We need a lid over the service opening in the rear top of a robot body. Fitters must be able to take it off while the round table above stays on, 44 mm over it.

Distances are rearward and sideways from the robot's centre. The body's flat top reaches 320 mm to the sides and 472 mm at the end, whose outline is a 681 mm arc with round corners. A ledge 24 mm wide runs round the opening. Wheel hoods rise 37 mm above the flat top within 90 mm of the cross axis, outward from 290 mm. A raised housing fills the middle: its edge runs from 0/213 to 198/213, then slants to 380/47 and across. Its 18 mm flange carries the lid's inner edge and has screw heads at 52/±222 and 389/0. A 40 mm scanner stands at 436/0 and rises 45 mm above the flat top; there the table is 52 mm over the lid. The front lid ends 1 mm ahead of the cross axis. Threaded M5 posts are at 152/±309 and 418/±225. 500 robots a year.

A single lid wouldn't lift off level: the scanner stands up through it, and 44 mm isn't enough to lift it clear. It would have to be tilted up at the rear and threaded out rearward through the 10 mm between scanner and table, with only 13 mm of sheet ahead of the scanner and 6 mm behind it to join its halves. So I split the lid along the midline. Each half then lifts 38 mm, just over the wheel hood, and slides out sideways, and one shape turned over serves both sides, so a robot takes two.

It's flat 3 mm ABS, routed, with no forming and no tool. A laser would melt the edges and drive toxic fumes, hydrogen cyanide among them, out of the ABS. The edge lies 319 mm from the midline and 470 mm back, just inside the flat top except at the round corner, where it overhangs by up to 10 mm. So its margin rests on the ledge. Two 6 mm holes take the screws.

The inner edge follows the raised housing with a 1 mm gap and rests on its flange. Notches 12 mm wide clear the flange's screw heads, so the lid lies flat. Half of a 56 mm square opening leaves 8 mm round the scanner and is open toward it. The corner at the wheel hood is cut away to 98 mm back and 287 mm out.

The model, in OpenSCAD:

```openscad
/* Rear deck. */

$fn = 96;

SKIN = 3;  // wall of all covers
HALF_W = 354;  // shell at its lower edge
HALF_L = 491;
END_R = 700;
CORNER_R = 120;
SEAM = 1;  // each cover stops this far from the middle
DECK_INSET = [35, 21];  // from the skirt: at the sides, at the end
HOOD_Y = 290;
HOOD_CLEAR = 98;  // the deck's notch at each hood
ROUTER_R = 3;  // corners of routed openings
TURRET = [[0, 213], [198, 213], [380, 47]];
TURRET_CORNER = 12;
TURRET_LAND = 9;
TURRET_POST_X = 52;  // the decks clear the screws' heads and the wall
TURRET_NOTCH = 12;
TURRET_GAP = 1;
DECK_SEAM = 0.5;  // each deck is two plates, which stop this far from the midline
SCANNER_X = 436;
SCANNER_CUT = 56;
COVER_SCREWS = [[152, 309], [418, 225], [418, -225], [152, -309]];

TURRET_SCREWS = [[TURRET_POST_X, TURRET[0][1] + TURRET_LAND], [TURRET[2][0] + TURRET_LAND, 0]];

function arc(centre, r, from, to, steps) =
    [for (i = [0:steps]) centre + r * [cos(from + (to - from) * i / steps), sin(from + (to - from) * i / steps)]];

module rounded_rectangle(size, r) {
    offset(r = r) square([size[0] - 2 * r, size[1] - 2 * r], center = true);
}

// Half of the body seen from above, inset from the skirt; shift draws the end further in.
module plan(inset, start = -60, shift = 0) {
    // Centre of the plan's corner arc, and the angle at which the end arc takes over.
    y = HALF_W - CORNER_R;
    angle = asin(y / (END_R - CORNER_R));
    end_x = HALF_L - shift - END_R;
    x = end_x + (END_R - CORNER_R) * cos(angle);
    half = HALF_W - inset;
    r = CORNER_R - inset;
    steps = 120;
    end_arc = arc([end_x, 0], END_R - inset, -angle, angle, steps);
    polygon(concat(
        [[start, half], [start, -half]],
        arc([x, -y], r, -90, -angle, 32),
        [for (i = [1:steps - 1]) end_arc[i]],
        arc([x, y], r, angle, 90, 32)
    ));
}

// A deck seen from above. It keeps clear of both wheel hoods.
module deck_outline() {
    side = DECK_INSET[0];
    tip = DECK_INSET[1];
    difference() {
        plan(side, shift = tip - side);
        for (s = [-1, 1])
            translate([0, s * (HOOD_Y + 47)])
                rounded_rectangle([2 * HOOD_CLEAR, 100], 12);
    }
}

// Half of the turret at its foot, run on past the seam and widened by the gap.
module turret_plan(gap) {
    offset(r = TURRET_CORNER + gap) offset(delta = -TURRET_CORNER)
        polygon([
            [-30, -TURRET[0][1]],
            [TURRET[1][0], -TURRET[1][1]],
            [TURRET[2][0], -TURRET[2][1]],
            TURRET[2],
            TURRET[1],
            [-30, TURRET[0][1]]
        ]);
}

// Notch from a turret screw towards the turret.
module screw_notch() {
    hull()
        for (x = [0, TURRET_LAND])
            translate([x, 0]) circle(d = TURRET_NOTCH);
}

module deck() {
    linear_extrude(SKIN)
        intersection() {
            difference() {
                deck_outline();
                turret_plan(TURRET_GAP);
                translate([SCANNER_X, 0])
                    rounded_rectangle([SCANNER_CUT, SCANNER_CUT], ROUTER_R + 2);
                for (at = COVER_SCREWS)
                    translate(at) circle(3);
                translate(TURRET_SCREWS[0]) rotate(270) screw_notch();
                translate(TURRET_SCREWS[1]) rotate(180) screw_notch();
            }
            translate([SEAM, DECK_SEAM]) square([HALF_L, HALF_W]);
        }
}

deck();
```
